We need the piece that joins a rubber sports hand to the wearer's wrist unit. Take z = 0 at the wrist face, with +z toward the fingers.

- Below: the unit's flat face at z = 0 and its 1/2-20 UNF thread, 12 mm deep. Nothing below z = 0 may stand outside 12.7 mm diameter.
- Above: an aluminium core with a foot 20 × 32 mm at z = 3, tapped 1/2-20 UNF for 18 mm. It is tightened to 25 N m, reached only from the wrist end, without marking the outer thread.
- Around: rubber, cast on afterwards, 43 mm across.

Sideways loads are 267 N at z = 140, repeated, and 2,000 N at z = 56 in a fall. The hand may be screwed home or backed off one turn. Expect sweat and rain. Mass 32 g at most; 400 a year.

Backed off, this piece takes the fall as pure bending: 2,000 × 57.5 = 115 N m. An 11 mm neck has W = 131 mm³, so it sees 880 MPa. That calls for hardened stainless: 17-4PH, aged to condition H1025, yields at 1,000 MPa and folds only at 222 N m, though the cove gathers stress and its skin may still pass yield locally. It stands sweat better than hardened 420, but can still pit in wet threads, so that is to be tested.

It is turned from bar and threaded at both ends. A flange 22 mm across and 3 mm thick fills the gap between unit and core. Screwed home, it turns the fall's 112 N m into a 10 kN pull.

Each thread ends in a cove of 2.5 mm radius, blended by 0.5 mm into the flange inside the thread's diameter.

A broached socket for a 6 mm key, 5 mm deep, takes the tightening torque and stops short of the neck. An 8 mm hollow in the buried end saves about 4.5 g, bringing the stud to 29 g.

The model, in FreeCAD:

```python
"""Stud adapter."""

import math
import FreeCAD as App
import Part
from FreeCAD import Vector

STUD_D = 12.7
STUD_OUT, STUD_CHAMFER = 12, 1
FLANGE_D, FLANGE_T = 22, 3  # flush with the wrist face: the shoulder that seats on the wrist unit
RELIEF_D, RELIEF_R, RELIEF_Z = 11, 2.5, 1.5  # each thread ends in a cove, just under its root and deepest so far from the flange
CORNER_R = 0.5  # blends the cove into the flange inside the thread's diameter, clear of the wrist unit's mouth
STUD_IN = 16  # the same thread goes this far into the core
HOLLOW_D, HOLLOW_DEPTH = 8, 11  # lightens the buried end
SOCKET_AF = 6.08  # the size 6 socket of ISO 4762, 6.02 to 6.14, for the hexagon key that tightens it in the core
SOCKET_DEPTH, SOCKET_PILOT_D, SOCKET_PILOT_DEPTH = 5, 6.2, 6
DRILL_POINT = 140
STUD_TOP = FLANGE_T + STUD_IN
COVE_X = RELIEF_D / 2 + RELIEF_R


def turned(edges):
    """The solid turned about z from a closed profile in the XZ plane."""
    return Part.Face(Part.Wire(edges)).revolve(Vector(0, 0, 0), Vector(0, 0, 1), 360)


def drilled(d, depth):
    """A blind hole along z, with the drill's point."""
    point = d / 2 / math.tan(math.radians(DRILL_POINT / 2))
    return turned(Part.makePolygon([
        Vector(0, 0, 0), Vector(d / 2, 0, 0), Vector(d / 2, 0, depth), Vector(0, 0, depth + point), Vector(0, 0, 0),
    ]).Edges)


def cove_points(face_z, side):
    """The cove's rim, root and end, then the corner blend's middle and its end on the flange."""
    rim_z = RELIEF_Z + math.sqrt(RELIEF_R**2 - (COVE_X - STUD_D / 2)**2)
    # The blend's centre, and the direction to it from the cove's centre
    reach = RELIEF_R - CORNER_R
    angle = math.asin((RELIEF_Z - CORNER_R) / reach)
    blend_x = COVE_X - reach * math.cos(angle)
    middle = (angle + math.pi / 2) / 2
    points = [
        (STUD_D / 2, rim_z),
        (RELIEF_D / 2, RELIEF_Z),
        (COVE_X - RELIEF_R * math.cos(angle), RELIEF_Z - RELIEF_R * math.sin(angle)),
        (blend_x - CORNER_R * math.cos(middle), CORNER_R - CORNER_R * math.sin(middle)),
        (blend_x, 0),
    ]
    return [Vector(x, 0, face_z + side * z) for x, z in points]


def stud_blank():
    """The stud's turned outside."""
    r = STUD_D / 2
    low, high = cove_points(0, -1), cove_points(FLANGE_T, 1)
    shank = Part.makePolygon([
        high[0],
        Vector(r, 0, STUD_TOP - STUD_CHAMFER),
        Vector(r - STUD_CHAMFER, 0, STUD_TOP),
        Vector(0, 0, STUD_TOP),
        Vector(0, 0, -STUD_OUT),
        Vector(r - STUD_CHAMFER, 0, -STUD_OUT),
        Vector(r, 0, -STUD_OUT + STUD_CHAMFER),
        low[0],
    ])
    flange = Part.makePolygon([low[4], Vector(FLANGE_D / 2, 0, 0), Vector(FLANGE_D / 2, 0, FLANGE_T), high[4]])
    return turned(
        shank.Edges
        + [Part.Arc(*low[:3]).toShape(), Part.Arc(*low[2:]).toShape()]
        + flange.Edges
        + [Part.Arc(*high[:1:-1]).toShape(), Part.Arc(*high[2::-1]).toShape()]
    )


blank, pilot, hollow = stud_blank(), drilled(SOCKET_PILOT_D, SOCKET_PILOT_DEPTH), drilled(HOLLOW_D, HOLLOW_DEPTH)
pilot.translate(Vector(0, 0, -STUD_OUT))
hollow.rotate(Vector(0, 0, 0), Vector(1, 0, 0), 180)
hollow.translate(Vector(0, 0, STUD_TOP))

socket_r = SOCKET_AF / 2 / math.cos(math.pi / 6)
corners = [
    Vector(socket_r * math.cos(i * math.pi / 3), socket_r * math.sin(i * math.pi / 3), -STUD_OUT)
    for i in range(6)
]
socket = Part.Face(Part.makePolygon(corners + corners[:1])).extrude(Vector(0, 0, SOCKET_DEPTH))

result = blank.cut(pilot).cut(socket).cut(hollow)
Part.show(result)
```
